Behind the fuselage shell of a drone, a removable cover is needed over the rear wing-tilt drives. With x aft from midway between the axles and z from the ground, it runs from the shell's end at x 430 to a bonded tail cone at x 810. The body's width at z 328 falls there from about 325 to 190 mm, and its top from z 490 to 459. The cover's lower edge is at z 328, 0.5 mm above the rim of a separate pod. A plywood floor lies just inside the skin there, with its top at z 331. M3 threads wait behind the skin at x 444, 682 and 780 on each side, at z 341. Each side needs an opening from x 494 to 633, up to z 468 at its front, for the drive. A fin is bonded on top from x 670 aft and brings about 50 N sideways. An antenna lead of 2 mm enters at x 541. It sees showers and 5 to 35 °C, and we build twenty a year.

The cover has to be light, yet stay stiff with a large hole in each flank and a fin on its back. Printed in nylon powder, skin and stiffeners are one piece and need no tool at twenty a year.

The skin is 1.1 mm. Ribs 10 mm deep close both ends, where the shell and the tail cone meet it. Two hoops stand under the fin at x 696 and 750, and stringers run lengthwise beside the centre line and low on the flanks. They are 2.5 mm thick and reach 6 mm in from the outer surface. An 8 mm wide rim of the same depth borders each drive opening.

At the six screws the skin is 2.2 mm thick and spot-faced. The holes are slots that allow the screws 1.4 mm each way along the body, because a nylon part this long varies in size and grows more than the plywood under it. A 6 mm hole passes the antenna lead. Left open, it would let showers in through a gap of 2 mm all round the lead, so it is filled with neutral-cure silicone once the lead is through. The lead then comes off with the cover, and has to be unplugged inside first.

CAD program (CadQuery, mm):

```python
"""Rear deck."""

import math
import cadquery as cq

SIDES = (-1, 1)
BOND = 0.15
SEAM = 328  # height of the joint between fuselage and pod
SKIN = 1
COVER_SKIN = 1.1
DRAFT = 4
FULLNESS = 2.7  # of the section above the seam; 2 is an ellipse
DECK_X = 430
CONE_X = 810
PANEL_GAP = 0.5
STATIONS, OVERLAP = 44, 0.1  # sections of the loft; how far the room inside reaches past the seam
HULL = [  # x, half width, bottom, top
    (-955, 10, 316, 336), (-948, 34, 283, 352), (-925, 68, 228, 376), (-875, 104, 176, 400), (-790, 135, 139, 428), (-680, 155, 122, 457),
    (-570, 165, 118, 479), (-430, 170, 117, 496), (-300, 170, 117, 502), (100, 170, 117, 502), (250, 169, 117, 498), (350, 167, 118, 494),
    (450, 161, 127, 489), (550, 150, 153, 484), (680, 127, 208, 475), (CONE_X, 95, 272, 459), (840, 87, 287, 455)]
END_RIB, END_RIB_DEPTH, BAY_RIM = 2.5, 10, 8
STRINGER, STRINGER_Y, STRINGER_Z, HOOP_X = (2.5, 5), 17, 353, (696, 750)
CLEAT_X = (444, 682, 780)  # the screws along the lower edge
CLEAT_Z = 341
CLEAT_PAD = 1.2
COVER_FLOAT = 1.2
PLY = 3
FLOOR_TOP = SEAM + PLY
PIVOT = (525, 0, 438)
BAY = [(-31, -150), (-31, 30), (18, 30), (108, -18), (108, -150)]
MAST_CABLE_X = 541  # the antenna lead's hole, filled round the lead with neutral-cure silicone


def block(x0, x1, y0=-500, y1=500, z0=-500, z1=1000):
    return cq.Workplane("XY", origin=(x0, y0, z0)).box(x1 - x0, y1 - y0, z1 - z0, centered=False)


def between(rows, keys, key):
    """The row at key, on the straight line between its neighbours."""
    k = min(max(sum(v <= key for v in keys) - 1, 0), len(rows) - 2)
    share = (key - keys[k]) / (keys[k + 1] - keys[k])
    return [a + (b - a) * share for a, b in zip(rows[k], rows[k + 1])]


def arch(row, mid, wall=0.0):
    """The skin's curve across x, widest at mid. Inside a wall the corners fill out, to keep it even."""
    x, half, _, top = row
    high = top - mid
    lean = math.tan(math.radians(DRAFT)) * high
    turns = [k * math.pi / 400 for k in range(401)]
    unit = [(math.copysign(abs(math.cos(t)) ** (2 / FULLNESS), math.cos(t)), abs(math.sin(t)) ** (2 / FULLNESS) if 0 < k < 400 else 0)
            for k, t in enumerate(turns)]
    fine = [((half - lean * v) * u, high * v) for u, v in unit]
    for k, (a, b, (u, v)) in enumerate(zip(fine[:], fine[2:], unit[1:]), 1):
        ny, nz = (b[1] - a[1]) / math.dist(a, b), (a[0] - b[0]) / math.dist(a, b)
        fill = wall * (u * ny + v * nz - 1)
        fine[k] = (fine[k][0] + fill * ny, fine[k][1] + fill * nz)
    run = [0]
    for a, b in zip(fine, fine[1:]):
        run.append(run[-1] + math.dist(a, b))
    points = [cq.Vector(x, y, mid + z) for y, z in (between(fine, run, run[-1] * k / 12) for k in range(13))]
    ways = [cq.Vector(0, -lean, way * high).normalized() * (run[-1] / 12) for way in (1, -1)]
    return cq.Edge.makeSpline(points, tangents=ways, parameters=list(range(13)), scale=False)


def section(row, mid, wall=0.0):
    """The closed outline above mid."""
    x, half = row[:2]
    base = cq.Edge.makeLine(cq.Vector(x, -half, mid), cq.Vector(x, half, mid))
    return cq.Wire.assembleEdges([arch(row, mid, wall), base])


def even(rows, count):
    """Rows at even steps, on curves that pass through the given ones and never overshoot them."""
    steps = [math.hypot(b[0] - a[0], max(abs(v - u) for u, v in zip(a[1:4], b[1:4]))) for a, b in zip(rows, rows[1:])]
    rates = [[(v - u) / h for u, v in zip(a, b)] for a, b, h in zip(rows, rows[1:], steps)]
    slopes = [rates[0], *([2 * p * q / (p + q) if p * q > 0 else 0 for p, q in zip(a, b)] for a, b in zip(rates, rates[1:])), rates[-1]]
    out = []
    for i in range(count):
        s, k = i * sum(steps) / (count - 1), 0
        while k < len(steps) - 1 and s > steps[k]:
            s, k = s - steps[k], k + 1
        t, h = s / steps[k], steps[k]
        out.append([(1 + 2 * t) * (1 - t) ** 2 * a + t * (1 - t) ** 2 * h * p + t * t * (3 - 2 * t) * b + t * t * (t - 1) * h * q
                    for a, b, p, q in zip(rows[k], rows[k + 1], slopes[k], slopes[k + 1])])
    return out


def inset(rows, wall):
    """The rows of the room inside a wall."""
    out = []
    for k, row in enumerate(rows):
        a, b = rows[max(k - 1, 0)], rows[min(k + 1, len(rows) - 1)]
        side, bottom, top = (wall * min(math.hypot(1, (b[i] - a[i]) / (b[0] - a[0])), 3) for i in (1, 2, 3))
        out.append([row[0], row[1] - side, row[2] + bottom, row[3] - top])
    return out


def hull(wall=0.0):
    """The fuselage as a solid, wall inside its skin."""
    mid = SEAM - OVERLAP * bool(wall)
    return cq.Workplane(obj=cq.Solid.makeLoft([section(row, mid, wall) for row in inset(even(HULL, STATIONS), wall)]))


def hull_row(x, wall=0.0):
    rows = inset(even(HULL, 400), wall)
    return between(rows, [row[0] for row in rows], x)


def skin_y(x, z):
    """The half width of the skin at x and z."""
    edge = arch(hull_row(x), SEAM)
    low, high = 0, 0.5
    for _ in range(24):
        middle = (low + high) / 2
        if edge.positionAt(middle).z < z:
            low = middle
        else:
            high = middle
    return edge.positionAt((low + high) / 2).y


def side_screw(x, side):
    """On the skin at a screw in the cover's lower edge, z outward."""
    yaw = math.degrees(math.atan((skin_y(x + 4, CLEAT_Z) - skin_y(x - 4, CLEAT_Z)) / 8))
    on_wall = cq.Location(cq.Vector(x, side * skin_y(x, CLEAT_Z), CLEAT_Z), cq.Vector(0, 0, 1), yaw if side > 0 else 180 - yaw)
    return on_wall * cq.Location(cq.Vector(0, 0, 0), cq.Vector(1, 0, 0), DRAFT - 90)


def bays(rim=0):
    """The openings for a tilt drive in the body's sides, about the pivot."""
    outline = cq.Workplane("XZ", origin=(PIVOT[0], 150, PIVOT[2])).polyline(BAY[::-1]).close()
    if rim:
        outline = outline.offset2D(rim, "intersection")
    return outline.extrude(75 + rim, both=True).edges("|Y").edges(">Z").fillet(29 + rim).mirror("XZ", union=True)


start, end = DECK_X + PANEL_GAP, CONE_X - BOND
thick, deep = STRINGER
foot = FLOOR_TOP + 0.5
screws = [side_screw(x, side) for x in CLEAT_X for side in SIDES]

# hoops, stringers and the rims of the bays
grid = bays(BAY_RIM).intersect(block(start, end + 1, z0=foot))
for x in HOOP_X:
    grid = grid.union(block(x, x + thick, z0=foot))
for side in SIDES:
    grid = grid.union(block(start, end + 1, side * STRINGER_Y - thick / 2, side * STRINGER_Y + thick / 2, z0=foot))
grid = grid.union(block(start, end + 1, z0=STRINGER_Z, z1=STRINGER_Z + thick))
stations = [start - 1 + (end - start + 3) * k / 11 for k in range(12)]
core = cq.Solid.makeLoft([section(hull_row(x, SKIN + deep), SEAM, SKIN + deep) for x in stations])
grid = grid.cut(cq.Workplane(obj=core))

# the room inside, less all that stiffens the skin
room = hull(COVER_SKIN).intersect(block(start - 5, end + 5)).cut(grid)
for x in (start, CONE_X - END_RIB):
    inner = section([x - 2, *hull_row(x, END_RIB_DEPTH)[1:]], SEAM, END_RIB_DEPTH)
    opening = cq.Solid.extrudeLinear(inner, [], cq.Vector(END_RIB + 4, 0, 0))
    room = room.cut(block(x - 1, x + END_RIB + 1, z0=foot).cut(cq.Workplane(obj=opening)))
pad = block(-9, 9, -STRINGER_Z + CLEAT_Z - 1, CLEAT_Z - foot, -SKIN - CLEAT_PAD, 4)
for at in screws:
    room = room.cut(cq.Workplane(obj=pad.val().moved(at)))

cover = hull().intersect(block(start, end)).cut(room).cut(bays())

# slots for the screws and their heads
shank = cq.Workplane("XY", origin=(0, 0, -0.2)).slot2D(2 * COVER_FLOAT + 3.4, 3.4).extrude(5, both=True)
head = cq.Workplane("XY", origin=(0, 0, -0.2)).slot2D(2 * COVER_FLOAT + 6.6, 6.6).extrude(3)
for at in screws:
    cover = cover.cut(cq.Workplane(obj=shank.val().moved(at))).cut(cq.Workplane(obj=head.val().moved(at)))

result = cover.cut(cq.Workplane("XY", origin=(MAST_CABLE_X, 0, 470)).circle(6 / 2).extrude(30))
```
